A 170 kg battery hangs under a field robot on a folded tray of 2.3 mm steel. The tray alone sags, and its corners flex when the robot skids round. Design what stiffens each long edge.

Seen from the side, with the datum at the middle of the floor's underside: the floor runs to 660 mm either way. There the end walls rise to wings, whose sheet lies from 124.7 to 127 mm up and reaches out to 696. The wings are bolted up against cross tubes at 681. The battery is 1,000 mm long and centred. Allow for bumps of 3 g, so 5 kN shared by both edges. A 6 mm sensor lead crosses 18 mm outside each end wall, 60 mm up, and must stay free. Mud and stones below. 80 a year.

Each edge gets an upright plate, laser cut from 3.4 mm S355 and welded to floor, end walls and wings in one run. Being flat, it needs no folding.

Its height comes from the load. Each plate carries 2.5 kN, so the moment in the middle is 1.25 × (681 − 250) = 539 N m. A section 80 by 3.4 mm then sees 148 MPa, well under S355's yield, even without help from the floor.

Towards the ends the plate rises from 80 mm to the wing, between 480 and 620 mm out. It then runs on under the wing to 696 as a gusset, which stiffens the corner that flexes. The gusset slopes up at 45° from the end wall, so the sensor lead passes below. The top edge stops halfway up the wing's sheet, which leaves room for the bead below the cross tube. The inner corners are rounded by 20 mm, against cracks.

CAD program (CadQuery, mm):

```python
"""Tray cheek. It is welded to the tray's edge along floor, end walls and wings, so that the tray braces the chassis in a skid turn.

It is drawn lying flat: x runs along the tray and y up, from the middle of the floor's underside."""

import cadquery as cq

TRAY = 2.28
LEG_T = 3.42
WHEELBASE = 1380
AXLE_Y = WHEELBASE / 2
FRAME_PLAY = 5
TIE_Z = 572
TRAY_EDGE = AXLE_Y + 11
BATTERY_Z = 445
BATTERY_TRAY = (734, 1320)
CHEEK_H = 80
CHEEK_RISE_Y, CHEEK_ROUND, CHEEK_TOE = (480, 620), 20, 10  # a cheek rises to the wings between these, and ends under each as a gusset above the sensor lead


half, wing, top = BATTERY_TRAY[1] / 2, TRAY_EDGE - FRAME_PLAY, TIE_Z - TRAY / 2 - BATTERY_Z
end = [(half, 0), (half, CHEEK_H), (wing, top - CHEEK_TOE), (wing, top), (CHEEK_RISE_Y[1], top), (CHEEK_RISE_Y[0], CHEEK_H)]
cheek = (
    cq.Workplane("XY")
    .polyline([*end, *[(-x, y) for x, y in reversed(end)]])
    .close()
    .extrude(LEG_T)
    # every corner is rounded but those at the floor and at the wings' tips
    .edges("|Z and (not (<Y or <X or >X))")
    .fillet(CHEEK_ROUND)
)

result = cheek
```
